Your part is one of the two scoops of a model clamshell grab; the same part serves both sides. The datum is its hinge axis, along Y, with the shell shut, x outward and z up. The other shell meets it at x = −3.4. Each opens 72°, and the lips must then be at least 40 mm apart. Shut, the pair holds 25 g of dry sand, about 16 cm³.

A carrier bar, 3.8 mm round, lies along Y at (2.7, −3) and is riveted up before the shell goes on. Its ends are keys, 4 x 3.1 mm and 0.6 mm long, with end faces at y = ±14.37. They must set the shell's angle. A knurled 1.5 mm pin with a 1.8 mm head then goes through each side into the bar. A ram comes down to (7.1, −3.2) at mid-width.

Width 35 mm at most. Painted, light, 10,000 a year.

The bar is in place first, so the shell has to slide onto it from outside, closing edge leading. That same direction suits the die. In this zinc die casting the core draws out through the closing face and forms the key grooves on its way, without slides.

The grooves have 0.05 mm of play on every face, which two coats of paint take up, and widen by 2° on each side toward the edge. The holes are drilled 1.4 mm for the knurl, with a 2 mm countersink that stops the pin's head.

The lip is 21.4 mm below the hinge: 2 × (3.4 − 3.4 cos 72° + 21.4 sin 72°) = 45 mm of opening. Walls are 1 mm, with 0.7° of draft outside and 1.2° inside. The width is 30.9 mm over a raised band along each closing edge. The top is open for the ram.

The closing edges stand back 0.15 mm at the top, so the lips touch first.

The model, in CadQuery:

```python
"""Shell."""

from math import acos, atan2, cos, degrees, hypot, radians, sin, tan
import cadquery as cq

EDGE = 0.35  # rounding of cast edges
SMALL_EDGE = 0.3
CORNER = 0.4  # inside corners of walls
PLATE_DRAFT = 0.7
ROOM_DRAFT = 1.2
DRILL_POINT = 118
LEAD_IN = 0.2  # how far the countersink's cutter stands out above the plate's face
SHELL_PIN_HOLE = 1.4
SHELL_PIN_SINK = 2
HINGE_X = 3.4
PLATE_Y, WALL, BAND_T, BACK_EDGE = 15.1, 1, 0.35, 0.6
LIP_Z, KNEE_Z = -21.4, -3.8
KNEE_RELIEF = 0.15  # the closing edges stand back at the top, so that the lips meet first
BELLY, BELLY_R = (12.2, -20.7), 20
RIM = (20.9, -6.5)
RIM_DROP, RIM_RAMP = 0.2, 0.8  # the back's rim lies lower than the side plates
HORN_BACK, HORN_FRONT = (6.2, -1.6), (0.9, -1.2)
HORN, HORN_R = (3.2, 3.3), 1.2
BEVEL_Z, BEVEL, BEVEL_LEAN = 2.2, 6.5, 15  # the band thins toward the horn's tip
BAND_X, BAND_KNEE, BAND_TOP = 1.1, -8.4, (8.6, -1.4)
TUBE = (2.7, -3)  # the carrier bar, called the tube or cross tube below
KEY_L, KEY_W, KEY_R, KEY_DEPTH = 4, 3.1, 0.5, 0.4  # a key on each end of the tube, in a groove of the plate
KEY_PLAY, KEY_FLARE = 0.05, 2  # its play on every face, which two coats of paint take up, and the groove's lead-in


def slope(angle):
    return tan(radians(angle))


BAND_Y = PLATE_Y + BAND_T
SHELL_PIN_Y = BAND_Y - (TUBE[0] + HINGE_X) * slope(PLATE_DRAFT)
RIM_HALF = PLATE_Y - WALL - (RIM[0] + HINGE_X) * slope(ROOM_DRAFT) - CORNER - 0.1
KNEE = (KNEE_RELIEF - HINGE_X, KNEE_Z)


def tangent(point, centre, radius, side):
    """Where a line from the point touches the circle; side 1 lies anticlockwise from the point."""
    dx, dz = point[0] - centre[0], point[1] - centre[1]
    a = atan2(dz, dx) + side * acos(radius / hypot(dx, dz))
    return centre[0] + radius * cos(a), centre[1] + radius * sin(a)


def fillet_polyline(sketch, points, radius):
    """Draws on from the first point, where the sketch stands, to the last, and rounds the corners between."""
    for before, corner, after in zip(points, points[1:], points[2:]):
        p = cq.Vector(*corner)
        a, b = (cq.Vector(*before) - p).normalized(), (cq.Vector(*after) - p).normalized()
        half = a.getAngle(b) / 2
        start, end = p + a * (radius / tan(half)), p + b * (radius / tan(half))
        middle = p + (a + b).normalized() * (radius / sin(half) - radius)
        sketch = sketch.lineTo(start.x, start.y).threePointArc((middle.x, middle.y), (end.x, end.y))
    return sketch.lineTo(*points[-1])


def sharp_edges(part):
    """The outside edges of a part that aren't rounded yet."""
    solid, found = part.solids().val(), []
    for edge in solid.Edges():
        faces = edge.ancestors(solid, "Face").Faces()
        middle = edge.positionAt(0.5)
        a, b = faces[0].normalAt(middle), faces[-1].normalAt(middle)
        if degrees(a.getAngle(b)) > 8 and not solid.isInside(middle + (a - b).normalized() * 0.03):
            found.append(edge)
    return found


def plate_outline(y):
    """The shell seen along its hinge, drawn at that y."""
    front, back = tangent(HORN_FRONT, HORN, HORN_R, -1), tangent(HORN_BACK, HORN, HORN_R, 1)
    lip = (-HINGE_X, LIP_Z)
    outline = cq.Workplane("XZ", origin=(0, y, 0)).moveTo(*front)
    outline = fillet_polyline(outline, [front, HORN_FRONT, KNEE, lip], HORN_R)
    outline = fillet_polyline(outline, [lip, BELLY, RIM], BELLY_R)
    outline = fillet_polyline(outline, [RIM, HORN_BACK, back], HORN_R)
    return outline.threePointArc((HORN[0], HORN[1] + HORN_R), front).close()


def back_line(inset):
    """Lip, belly and rim of the shell's back, so far in from its outside, and run on at both ends."""
    lip, belly, rim = cq.Vector(-HINGE_X, LIP_Z), cq.Vector(*BELLY), cq.Vector(*RIM)
    a, b = (belly - lip).normalized(), (rim - belly).normalized()
    up_a, up_b = cq.Vector(-a.y, a.x), cq.Vector(-b.y, b.x)
    points = lip - a * 3 + up_a * inset, belly + (up_a + up_b) * (inset / (1 + up_a.dot(up_b))), rim + b * 15 + up_b * inset
    return [(p.x, p.y) for p in points]


def shell_wedge(half, draft=PLATE_DRAFT):
    """All within half of the shell's middle at the lip, narrowing outward with the draft."""
    reach = 30
    lean = reach * slope(draft)
    return (
        cq.Workplane("XY", origin=(-HINGE_X, 0, -reach))
        .polyline([(-reach, -half - lean), (reach, -half + lean), (reach, half - lean), (-reach, half + lean)])
        .close()
        .extrude(2 * reach)
    )


def make_shell_room():
    """All that lies inside the shell's back and side plates."""
    lip, belly, rim = back_line(WALL)
    outline = cq.Workplane("XZ", origin=(0, PLATE_Y, 0)).moveTo(*lip)
    outline = fillet_polyline(outline, [lip, belly, rim], BELLY_R - WALL)
    return (
        outline.lineTo(lip[0], rim[1])
        .close()
        .extrude(2 * PLATE_Y)
        .intersect(shell_wedge(PLATE_Y - WALL, ROOM_DRAFT))
        .edges("not |Y")
        .filter(lambda e: e.Center().x > -HINGE_X and e.Center().z < 0)
        .fillet(CORNER)
    )


def make_band():
    """The raised band along a closing edge, which runs up into the horn."""
    low, high = LIP_Z - 1, HORN[1] + HORN_R + 1
    crease = (HORN[0], BAND_Y - (HORN[0] + HINGE_X) * slope(PLATE_DRAFT), BEVEL_Z)
    bevel = cq.Vector(slope(PLATE_DRAFT), 1, 0) + cq.Vector(sin(radians(BEVEL_LEAN)), 0, cos(radians(BEVEL_LEAN))) * slope(BEVEL)
    strip = cq.Workplane("XZ", origin=(0, PLATE_Y - BACK_EDGE - 0.08, 0)).moveTo(BAND_X, low)
    strip = (
        fillet_polyline(strip, [(BAND_X, low), (BAND_X, BAND_KNEE), BAND_TOP], 2)
        .lineTo(BAND_TOP[0], high)
        .lineTo(-HINGE_X - 1, high)
        .lineTo(-HINGE_X - 1, low)
        .close()
        .extrude(-2 * WALL)
    )
    above = cq.Workplane(cq.Plane(origin=crease, normal=bevel)).rect(100, 100).extrude(20)
    band = plate_outline(0).extrude(-PLATE_Y - 1).intersect(strip).intersect(shell_wedge(BAND_Y)).cut(above)
    edges = [e for e in sharp_edges(band) if e.BoundingBox().ymin > PLATE_Y - WALL / 4]
    return band.newObject(edges).fillet(SMALL_EDGE)


def make_key_groove():
    """Takes the key of the cross tube, which stops at its end; it widens toward the closing edge, where the tube comes in."""
    half, snug, run = KEY_W / 2 + KEY_PLAY, KEY_L / 2 - KEY_R, TUBE[0] + HINGE_X + 1
    flare = (run - 1) * slope(KEY_FLARE)
    end = KEY_L / 2 + KEY_PLAY
    return (
        cq.Workplane("XZ", origin=(TUBE[0], PLATE_Y, TUBE[1]))
        .polyline([(-run, -half - flare), (-snug, -half), (end, -half), (end, half), (-snug, half), (-run, half + flare)])
        .close()
        .extrude(2 * PLATE_Y)
        .edges("|Y and >X")
        .fillet(KEY_R + KEY_PLAY)
        .intersect(shell_wedge(PLATE_Y - WALL + KEY_DEPTH + KEY_PLAY, ROOM_DRAFT))
    )


def make_rim_step():
    """Lowers the rim of the back between the side plates."""
    along = (RIM[0] - HORN_BACK[0], 0, RIM[1] - HORN_BACK[1])
    return (
        cq.Workplane(cq.Plane(origin=(RIM[0], 0, RIM[1]), xDir=(0, 1, 0), normal=along))
        .workplane(offset=-3 * WALL)
        .moveTo(0, -RIM_DROP)
        .lineTo(RIM_HALF - RIM_RAMP, -RIM_DROP)
        .tangentArcPoint((RIM_RAMP / 2, RIM_DROP / 2))
        .tangentArcPoint((RIM_RAMP / 2, RIM_DROP / 2))
        .lineTo(RIM_HALF, WALL)
        .lineTo(0, WALL)
        .close()
        .extrude(6 * WALL)
        .mirror("XZ", union=True)
    )


def make_pin_hole():
    """What a twist drill takes out of one side plate, under a 90 degree countersink."""
    r, sink, depth = SHELL_PIN_HOLE / 2, SHELL_PIN_SINK / 2, 2 * WALL
    return (
        cq.Workplane("XY", origin=(TUBE[0], SHELL_PIN_Y, TUBE[1]))
        .polyline([
            (0, LEAD_IN), (sink, LEAD_IN), (sink, 0), (r, r - sink),
            (r, -depth), (0, -depth - r / slope(DRILL_POINT / 2)),
        ])
        .close()
        .revolve(360, (0, 0, 0), (0, 1, 0))
    )


drilled = True

band = make_band()
shell = (
    plate_outline(PLATE_Y + 1)
    .extrude(2 * (PLATE_Y + 1))
    .intersect(shell_wedge(PLATE_Y))
    .edges("not |Y")
    .filter(lambda e: e.Center().x > EDGE - HINGE_X and e.Center().z < RIM[1])
    .fillet(BACK_EDGE)
    .cut(make_shell_room())
    .cut(make_rim_step())
)
shell = shell.newObject(sharp_edges(shell)).fillet(EDGE)
shell = shell.union(band).union(band.mirror("XZ")).cut(make_key_groove())
if drilled:
    pin_hole = make_pin_hole()
    shell = shell.cut(pin_hole).cut(pin_hole.mirror("XZ"))

result = shell
```
